Forty robots a year need a cover for the hatch over their batteries. The opening in the deck is 260 × 330 mm with 8 mm corners, and a seal with a metal stop frame round it gives a flat seat out to 300 × 370 mm. Twelve M5 threads in the deck stand, from the opening's middle, 143 mm to each side at 50 and 150 mm fore and aft, and 178 mm fore and aft at 50 mm to each side. Someone may lean on the cover with 500 N, and live terminal studs end 16 mm below its underside. It is opened with hand tools and gets rain, mud and hosing.

The cover must stay clear of the live studs when leaned on, and press evenly on its seal. A flat plate does both without folds or ribs. It is laser-cut from 3 mm 5052 and powder coated.

Across the 260 mm opening, 500 N in the middle bends 3 mm of aluminium by a little under 3 mm, taken as a plate resting on its edges. The studs are 16 mm away. At 2 mm thick the same sum gives 9 mm, but a plate that sags by more than its thickness also carries by stretching, and it would stop at about 4 mm. That clears the studs too. The third millimetre is for the seal: between screws 100 mm apart, a 2 mm plate would bow over three times as far under the seal's push.

The plate laps the opening by 20 mm all round, to 300 × 370 mm, with 14 mm corners. Its twelve holes are 5.5 mm, so that it drops on easily over all the threads.

CAD program (build123d, mm):

```python
"""Rear lid."""

from build123d import *

Z = Vector(0, 0, 1)
SIDES = (-1, 1)
CLEAR = {3: 3.4, 4: 4.5, 5: 5.5, 6: 6.6, 8: 9, 10: 11}
LID_T = 3
HATCH_W = 260
HATCH_L = 330
LID_LAP = 20
LID_SCREWS = [(s * 143, y) for s in SIDES for y in (-150, -50, 50, 150)] + [(x, s * 178) for s in SIDES for x in (-50, 50)]


def level(spots, z):
    return [(x, y, z) for x, y in spots]


def block(xs, ys, zs, radius=0, about=Axis.Z, mode=Mode.ADD):
    """A box between limits (one number: a centred size), with its edges along one axis rounded."""
    (x0, x1), (y0, y1), (z0, z1) = (sorted(v) if isinstance(v, tuple) else (-v / 2, v / 2) for v in (xs, ys, zs))
    box = Solid.make_box(x1 - x0, y1 - y0, z1 - z0, Plane((x0, y0, z0)))
    add(box.fillet(radius, box.edges().filter_by(about) if about else box.edges()) if radius else box, mode=mode)


def rod(d, spots, way, length, mode=Mode.ADD):
    add([Solid.make_cylinder(d / 2, length, Plane(origin=spot, z_dir=way)) for spot in spots], mode=mode)


def drill(d, spots, way, depth):
    rod(d, spots, way, depth, Mode.SUBTRACT)


def hatch_cover(thickness):
    block(HATCH_W + 2 * LID_LAP, HATCH_L + 2 * LID_LAP, (0, thickness), 14)
    drill(CLEAR[5], level(LID_SCREWS, 0), Z, thickness)


with BuildPart() as lid:
    hatch_cover(LID_T)

result = lid.part
```
